A rubber curtain hangs along each side of our weeding robot. Design what it is screwed to.

The curtain hangs below a steel chassis rail, 90 mm wide and 2,840 mm long, to which your part can be welded. Measure from the middle of the rail's length and from its underside. The curtain has seven holes for M6 screws, 445 mm apart and centred, in a row 20 mm below the rail. Its inner face must lie 64 mm inboard of the rail's outer face. The legs' mounting pads leave 2,780 mm free between them.

Curtain and hem weigh about 13 kg. The curtain is replaced in the field by one person, who reaches the screws only from outside. Expect mud and washing. We build 40 of these a year.

One person working from outside cannot hold nuts, so the bar itself takes the threads. Flat S235, 40 × 6 mm, gives an M6 screw six turns, ample for a 13 kg curtain on seven screws.

The bar stands on edge under the rail and is welded along its top. With 40 mm of height, the screw row falls on its centre line, 20 mm below the rail. It is 2,770 mm long, which leaves 5 mm to the leg pad at each end and carries the bar 50 mm past the last screws, so the curtain's corners are backed too.

It is sawn from stock bar. The seven holes are made in a jig, because the row is 2,670 mm long and pitch errors would add up if each hole were marked from the last. Powder coating, put on after welding, protects it from mud and washing. The threads are plugged meanwhile and stay bare, so the screws go in with medium threadlocker, which keeps water out of them and still lets a hand tool undo them.

CAD program (FreeCAD, mm):

```python
"""Curtain bar, lying on its inner face. X runs along the rail from its middle, Y up from the screw row, which is 20 below the rail's underside, and Z outward to the curtain."""

import FreeCAD as App
import Part
from FreeCAD import Vector

CURTAIN_HALF = 1385
CURTAIN_BAR = (40, 6)
CURTAIN_BOLTS_Y = [445 * k for k in range(-3, 4)]


def flat_bar(section, half, holes, d):
    width, thickness = section
    bar = Part.makeBox(2 * half, width, thickness, Vector(-half, -width / 2, 0))
    drills = [Part.makeCylinder(d / 2, thickness + 2, Vector(x, 0, -1)) for x in holes]
    return bar.cut(drills)


bar = flat_bar(CURTAIN_BAR, CURTAIN_HALF, CURTAIN_BOLTS_Y, 6)

result = bar
Part.show(result)
```
